Each slot in the deck of a measuring machine is closed by a strip that a moving column pulls off a spring roller. This part ties the strip's end bar to the column. The column's upright face has two M5 inserts one above the other, 20 and 38 mm below the underside of the bar. The bar is 14 mm wide, its middle lies 57 mm out from that face, and it has two M4 threads from below, 8 mm either side of the column's middle. Allow 30 N of pull straight away from the column, 8 mm above that underside. The bar and this part run between two tracks that are 90 mm apart. Cables and thin wire ropes rise beside this part, through the gap between column and bar; the nearest comes within 18.5 mm of the column's middle. Four go into a machine, 240 a year.

An upright face and a level bar call for a plain angle. It is laser-cut from 2 mm DC01 and bent once, with a 4 mm outer radius.

The level leg is 64 mm long and ends flush with the outer edge of the bar, so the bar lies on it over its full width. The upright leg is 48 mm and reaches 10 mm past the lower insert.

The pull acts 28 mm above the upper screw. That gives 30 × 28 = 840 N·mm on the 24.5 × 2 mm left beside the hole, or 51 MPa, which mild sheet takes easily. A width of 30 mm leaves 7 mm beside the centres of the M4 screws and 3.5 mm to the nearest cable, so it must not grow; it stays far from the tracks.

The holes are plain clearance holes, 5.5 and 4.5 mm. Zinc plating keeps the bracket from rusting under the deck.

The part in FreeCAD (millimetres):

```python
"""Strip bracket."""

import math

import FreeCAD as App
import Part
from FreeCAD import Vector

DOWN = Vector(0, 0, -1)
FRONT = Vector(0, -1, 0)
CLEAR = {3: 3.4, 4: 4.5, 5: 5.5, 6: 6.6, 8: 9, 10: 11, 20: 22}
STRIP_BAR = 14
STRIP_BAR_OUT = 57
BRACKET = 2


def pm(half, middle=0):
    """The two places at that distance from the middle."""
    return middle - half, middle + half


def bolt_holes(places, way, size, thickness):
    """Clearance holes in a piece that lies on the tapped places."""
    return [Part.makeCylinder(CLEAR[size] / 2, thickness, place, way) for place in places]


def folded(x, drop, reach, thickness, radius):
    """Section of a bent sheet: drop and reach are measured along its outside, radius is the outer one."""
    inner = radius - thickness
    outer_middle = -radius + radius * math.sqrt(0.5)
    inner_middle = -radius + inner * math.sqrt(0.5)

    a = Vector(x, 0, -drop)
    b = Vector(x, 0, -radius)
    c = Vector(x, -radius, 0)
    d = Vector(x, -reach, 0)
    e = Vector(x, -reach, -thickness)
    f = Vector(x, -radius, -thickness)
    g = Vector(x, -thickness, -radius)
    h = Vector(x, -thickness, -drop)

    section = [
        Part.LineSegment(a, b),
        Part.Arc(b, Vector(x, outer_middle, outer_middle), c),
        Part.LineSegment(c, d),
        Part.LineSegment(d, e),
        Part.LineSegment(e, f),
        Part.Arc(f, Vector(x, inner_middle, inner_middle), g),
        Part.LineSegment(g, h),
        Part.LineSegment(h, a),
    ]
    return Part.Face(Part.Wire([piece.toShape() for piece in section]))


STRIP_BRACKET_HOLES = [Vector(0, 0, z) for z in (-38, -20)]  # strip bracket
STRIP_BAR_HOLES = [Vector(x, 0, 0) for x in pm(8)]  # strip bar

bracket = folded(-15, 48, STRIP_BAR_OUT + STRIP_BAR / 2, BRACKET, 2 * BRACKET).extrude(Vector(30, 0, 0))
holes = bolt_holes(STRIP_BRACKET_HOLES, FRONT, 5, BRACKET)
holes += bolt_holes([place + Vector(0, -STRIP_BAR_OUT, 0) for place in STRIP_BAR_HOLES], DOWN, 4, BRACKET)
bracket = bracket.cut(holes)

result = bracket
Part.show(result)
```
